Where a long wall of a dog kennel meets an end wall, the long wall's frame needs an upright. It stands between a bottom rail and a top rail, 608 mm apart face to face, in a wall cavity 30 mm deep. One 4 mm screw from each rail enters its end on the centre line and reaches 30 mm in. The end wall's frame butts against its outer side, and two 4 mm screws come through from there, 240 mm above and below mid-height, reaching 20 mm in. At worst it carries 630 N downward from the loaded roof, while the end wall pushes across the upper side screw with about 220 N. The cavity is dry. Three go into each kennel, 600 a year.

Compression hardly matters here: 630 N on 40 × 30 mm is 0.5 MPa, and the upright would buckle only at about 20 kN. The screws decide the section.

It is a planed spruce batten, 30 mm thick to fill the cavity and 608 mm long with square ends. The 40 mm width runs along the wall. It gives the side screws more than their 20 mm of reach and leaves wood behind the 31 mm deep pilots.

The end screws occupy the last 30 mm at top and bottom. The side screws sit 64 mm from the ends, so the two sets cannot meet.

All pilots are 2.6 mm, drilled in a jig. The part is symmetrical end for end, so it cannot be fitted upside down.

The part in OpenSCAD (millimetres):

```openscad
// Corner stud.

$fn = 96;

DOOR_H = 590;
TRIM_T = 4;
// sides of the frame's battens; the first is also the wall cavity's depth
THICK = 30;
WIDE = 40;
BROAD = 50;
PILOT = 2.6;
PILOT_L = 31;

function row(count, pitch, middle = 0) =
    [for (k = [0 : count - 1]) middle + (k - (count - 1) / 2) * pitch];

OPEN_H = DOOR_H + 2 * TRIM_T;
JAMB_L = OPEN_H + BROAD;
STUD_L = JAMB_L - WIDE;
CORNER_SCREWS = row(2, 480);

eps = 0.01;

// pilot hole that goes down from the origin
module pilot() {
    translate([0, 0, -PILOT_L])
        cylinder(d = PILOT, h = PILOT_L + eps);
}

difference() {
    cube([WIDE, THICK, STUD_L], center = true);

    // ends
    translate([0, 0, STUD_L / 2])
        pilot();
    translate([0, 0, -STUD_L / 2])
        rotate([180, 0, 0])
            pilot();

    // corner screws
    for (z = CORNER_SCREWS)
        translate([WIDE / 2, 0, z])
            rotate([0, 90, 0])
                pilot();
}
```
